Seal wanted for the joint between a hose coupling and a water inlet. The inlet's face is 120 mm across, with six M6 threads on a 105 mm circle. A check valve cartridge, 92 mm outside and 76 mm inside, is pressed in flush with that face, and must not creep out. The coupling's flange is flat, 134 mm across, with a 70 mm bore.

Water or foam passes at up to 1.6 MPa, with shocks when a pump starts. Hydraulic oil from the coupling's release may drip on the joint. The faces are turned but not ground. Crews take couplings off for repair, so the seal must be easy to replace. 160 a year.

A flat ring cut from sheet suits turned faces and needs no groove in either part. NBR stands water, foam and the odd drip of hydraulic oil.

I make the bore 76 mm, the same as the valve's. The rubber then covers the cartridge's rim from 76 to 92 mm and seals the press fit as well, while the coupling's flange holds valve and gasket in together. Nothing stands into the flow.

The outside is 120 mm, flush with the inlet's face, so the six screws pass through the ring and place it. Their 6.6 mm holes leave 11 mm of unbroken rubber from the bore, but only 3.2 mm from the cartridge's edge, where water can come up through the press fit. These narrow spots lie right beside the screws, where the rubber is pressed hardest.

A thickness of 1.5 mm evens out the turning marks. Much thicker rubber would squeeze out under pressure. Water can creep through the press fit as far as the rubber, so the pressure acts over the cartridge's full 92 mm: 1.6 MPa pushes with 10.6 kN, or 1.8 kN a screw.

CAD program (OpenSCAD, mm):

```openscad
// Inlet gasket.

$fn = 192;

COLLAR_D = 120;
COLLAR_PCD = 105;
GASKET = 1.5;

bore = 76;
holes = 6;
hole = 6.6;

eps = 0.01;

// Children evenly spaced on a circle.
module ring(count, diameter, start = 0) {
    for (k = [0 : count - 1])
        rotate([0, 0, start + 360 * k / count])
            translate([diameter / 2, 0, 0])
                children();
}

difference() {
    cylinder(h = GASKET, d = COLLAR_D);

    translate([0, 0, -eps])
        cylinder(h = GASKET + 2 * eps, d = bore);

    ring(holes, COLLAR_PCD)
        translate([0, 0, -eps])
            cylinder(h = GASKET + 2 * eps, d = hole);
}
```
